This is the rear shell of a robot's big white eye, at least 65 mm across and light, since it sits high on a stalk. It turns with its shaft, 60° each way, and is seen from all sides.

Datum: the point where the shaft's axis meets the line of sight; x is forward, z up along the shaft.
- Shaft: 5.95 mm, ending at z = 5, with an M3 cross hole at z = 0 along x.
- The eye rests on a 12 mm collar at z = -38.
- A front cap closes it. The cap's rim is 63 mm across at x = 9.4, and its 57.4 mm spigot reaches back to x = 6.4. A 7 mm boss in its middle ends at x = 6.5. One M3 screw from the front clamps cap and bowl to the shaft.
- The other eye's axis is 94 mm away.

Somebody may lift the robot by it, with 12 N. Two are needed a year.

A thin ball with a column inside it can't be machined sensibly from one piece, and two a year don't pay for a mould. Resin printing makes it whole, with a surface smooth enough to show.

The ball is 76 mm across with a 1.2 mm wall. Two such eyes still pass each other with about 17 mm to spare. Its mouth is 58 mm, a loose fit for the cap's spigot, and a 2 mm deep lip stiffens the edge.

A column 11 mm across stands on the collar and takes the shaft in a 6.3 mm blind bore, so it guides the eye over some 43 mm of shaft. On its front a short 8 mm boss ends at x = 6.5 and meets the cap's boss. The M3 screw passes through a 3.2 mm hole there into the shaft, and so it both clamps the eye and turns it.

A 1.2 mm web ties the column to the back of the ball, so a pull on the shell doesn't hang on the column's foot alone.

The model, in build123d:

```python
"""Eye bowl."""

from build123d import *

SHAFT_OVER = 5
EYE_R = 38
EYE_CENTRE = 6
EYE_FACE = 9
EYE_WALL = 1.2
EYE_MOUTH = 58
EYE_COLUMN = 11
UP = (Align.CENTER, Align.CENTER, Align.MIN)


def radial(az, el, r=0, centre=0):
    """A place on a ball: z points outward, x down the meridian."""
    return Pos(0, 0, centre) * Rot(0, 0, az) * Rot(0, 90 - el, 0) * Pos(0, 0, r)


def section(corners, plane=Plane.XZ):
    """Half section through corners (r, z); a third size rounds that corner, a fourth curves the side that leads to it."""
    with BuildSketch(plane) as sketch:
        with BuildLine():
            for a, b in zip(corners[-1:] + corners[:-1], corners):
                RadiusArc(a[:2], b[:2], b[3]) if len(b) > 3 else Line(a[:2], b[:2])
        make_face()
        for r, z, radius, *_ in (c for c in corners if len(c) > 2 and c[2]):
            fillet(sketch.vertices().sort_by_distance((r, z, 0))[0], radius)
    return sketch.sketch


COLUMN_BORE = 6.3
GAZE_PLANE = Plane(origin=(0, 0, 0), x_dir=(0, 1, 0), z_dir=(0, 0, -1))  # sections about the line of sight, x

inner = EYE_R - EYE_WALL
with BuildPart() as bowl:
    revolve(section([(0, EYE_CENTRE - EYE_R), (EYE_R, EYE_CENTRE, 0, -EYE_R), (EYE_R, EYE_FACE, 2.5), (EYE_MOUTH / 2, EYE_FACE), (EYE_MOUTH / 2, EYE_FACE - 2),
                     (inner - 1, EYE_FACE - 2), (inner, EYE_CENTRE - 0.5), (0, EYE_CENTRE - inner, 0, inner)], GAZE_PLANE), Axis.X)
    with Locations((0, 0, -EYE_R)):  # column on the shaft
        Cylinder(EYE_COLUMN / 2, EYE_R + SHAFT_OVER + 2, align=UP)
    with Locations(radial(0, 0)):
        Cylinder(4, EYE_COLUMN / 2 + 1, align=UP)
    with BuildSketch(Plane.XZ):  # web from the column to the back
        with Locations((EYE_CENTRE, 0)):
            Circle(inner + EYE_WALL / 2)
        with Locations((-EYE_R, -EYE_R + 2)):
            Rectangle(EYE_R - 4, EYE_R + 2, align=(Align.MIN, Align.MIN), mode=Mode.INTERSECT)
    extrude(amount=EYE_WALL / 2, both=True)
    with Locations((0, 0, -EYE_R)):
        Cylinder(COLUMN_BORE / 2, EYE_R + SHAFT_OVER + 0.5, align=UP, mode=Mode.SUBTRACT)
    with Locations(radial(0, 0)):
        Cylinder(1.6, EYE_COLUMN, align=UP, mode=Mode.SUBTRACT)

result = bowl.part
```
